Small blade holders roll between two metal lips on 623 bearings (3 × 10 × 4 mm). Each bearing needs a rim that runs on a lip and keeps the holder from lifting off it. Datum: the bearing's axis and one of its end faces.

The lip is 2 mm thick and lies between 1 and 3 mm from that face. Its edge is 6 mm from the axis, and a wall stands behind it at 7.5 mm. The rim must not stick out past either end of the bearing.

It carries up to about 80 N radially and travels 20 mm back and forth at every cut. Any axial play shows up at the blade edges, so keep it small. Plant sap and dust get in, and the area is washed. The yearly need is thirty.

This is a thin grooved ring, turned, grooved and reamed in one clamping so that groove and bore run true, then parted off and faced. I choose 303 stainless because it meets sap and washing, and it turns cleanly.

The bore is 10.03 mm. The 0.03 mm over the bearing is room for adhesive, since the ring is too thin for a heavy press fit: between bore and groove there is just under 1 mm of metal.

The groove's root is 12 mm in diameter, to match the lip's edge 6 mm from the axis. The rims reach 14 mm, so they overlap the lip by 1 mm and pass the wall behind it with 0.5 mm to spare.

The groove is 2.08 mm wide for the 2 mm lip. That leaves 0.08 mm of axial play, enough to roll freely. The ring is 4 mm wide, flush with the bearing, with a 0.96 mm rim on each side.

CAD program (FreeCAD, mm):

```python
"""Guide wheel. A grooved tyre, bonded on a 623 bearing."""

import FreeCAD as App
import Part
from FreeCAD import Vector

WHEEL_BEARING = (3, 10, 4)
WHEEL_D, WHEEL_ROOT, WHEEL_L, WHEEL_BORE, WHEEL_GROOVE = 14, 12, WHEEL_BEARING[2], 10.03, (0.96, 3.04)


def bore(shape, d, depth):
    """A flat-bottomed hole down from the origin."""
    return shape.cut(Part.makeCylinder(d / 2, depth, Vector(0, 0, -depth)))


wheel = Part.makeCylinder(WHEEL_D / 2, WHEEL_L, Vector(0, 0, -WHEEL_L))
groove_base = Vector(0, 0, -WHEEL_GROOVE[1])
groove_width = WHEEL_GROOVE[1] - WHEEL_GROOVE[0]
groove = Part.makeCylinder(WHEEL_D, groove_width, groove_base)
groove = groove.cut(Part.makeCylinder(WHEEL_ROOT / 2, groove_width, groove_base))
wheel = wheel.cut(groove)
wheel = bore(wheel, WHEEL_BORE, WHEEL_L)

result = wheel
Part.show(result)
```
